This cap closes the lower end of a damper, where the shaft comes out. It pulls the shaft's bearing housing and the body together, and it takes the blow of the bump stop. Heights are from the body's lower end face, up into the body.

- Body: end face from 69.1 to 72 mm diameter, bore 67 mm.
- Housing: M36 x 1.5 nose from 1 to 12 mm, then a flat face out to 66.9 mm.
- Retaining ring in the body: lower face at 9.5 mm, reaching in to 54.6 mm diameter.
- Shaft: 22.225 mm, sliding. It needs a snap-in wiper for a 28.6 x 3.15 mm groove.
- Bump stop: 12 kN upwards on the underside.
- Room below the end face: 8 mm.
- It must be tightened from below and must not work loose.
- Mud and water; 1,500 a year.

A flange, a threaded boss and a wiper groove fit into one turned piece of 6061-T6, anodised.

The flange is 71 mm across and 7 mm thick. The bump load reaches the body about 4.5 mm outside the 61 mm boss: 12,000 / (π x 61) x 4.5 gives 282 N mm per mm, or about 35 MPa in bending. The boss rises 9 mm into the body and stops 0.5 mm short of the retaining ring. About 7 mm of full thread engages the nose.

The wiper's groove starts 1.3 mm above the underside, and the 25 mm bore leaves its lip free to reach the shaft.

Four 5 mm holes underneath take a pin spanner. An M6 set screw runs right through at 24 mm radius and presses on the housing's flat face, which jams the thread.

The part in CadQuery (millimetres):

```python
"""Bearing cap, standing on its underside: Z = 0 is 7 mm below the body's end face, and up is into the body."""

from math import radians, tan
import cadquery as cq

EDGE = 0.5
RELIEF_W = 2.5
BODY_RING_Z = 9.5
NOSE_D = 36
U_CUP_D = 28.6
BEARING_CAP_D, BEARING_CAP_T = 71, 7
BEARING_CAP_BOSS_D, BEARING_CAP_FLOOR, WIPER_BORE, WIPER_Z, WIPER_H = 61, 6, 25, 1.3, 3.15
LOCK_D = 6
LOCK_R = 24
SPANNER_HOLE_D, SPANNER_HOLE_DEPTH = 5, 6
BEARING_CAP_H = BEARING_CAP_T + BODY_RING_Z - EDGE


def drill(d, depth, point=118):
    """A drill standing on the origin, its tip up."""
    tip = depth + d / 2 / tan(radians(point / 2))
    return (
        cq.Workplane("XZ")
        .polyline([(0, 0), (d / 2, 0), (d / 2, depth), (0, tip)])
        .close()
        .revolve(360, (0, 0, 0), (0, 1, 0))
        .val()
    )


# Flange and boss, with the stepped bore and the lock screw hole
cap = (
    cq.Workplane("XY")
    .circle(BEARING_CAP_D / 2)
    .extrude(BEARING_CAP_T)
    .faces("<Z")
    .edges()
    .chamfer(0.8)
    .faces(">Z")
    .workplane()
    .circle(BEARING_CAP_BOSS_D / 2)
    .extrude(BEARING_CAP_H - BEARING_CAP_T)
    .faces(">Z")
    .edges()
    .chamfer(EDGE)
    .faces(">Z")
    .workplane()
    .cboreHole(WIPER_BORE, NOSE_D, BEARING_CAP_H - BEARING_CAP_FLOOR)
    .pushPoints([(LOCK_R, 0)])
    .hole(LOCK_D)
)

# Thread relief and wiper groove
relief = cq.Workplane("XY", origin=(0, 0, BEARING_CAP_FLOOR)).circle(NOSE_D / 2 + 0.2).extrude(RELIEF_W)
groove = cq.Workplane("XY", origin=(0, 0, WIPER_Z)).circle(U_CUP_D / 2).extrude(WIPER_H)
cap = cap.cut(relief).cut(groove)

# Spanner holes
spanner_drill = drill(SPANNER_HOLE_D, SPANNER_HOLE_DEPTH)
spanner_holes = (
    cq.Workplane("XY")
    .polarArray(LOCK_R, 45, 360, 4)
    .eachpoint(lambda loc: spanner_drill.moved(loc))
)
cap = cap.cut(spanner_holes)

result = cap
```
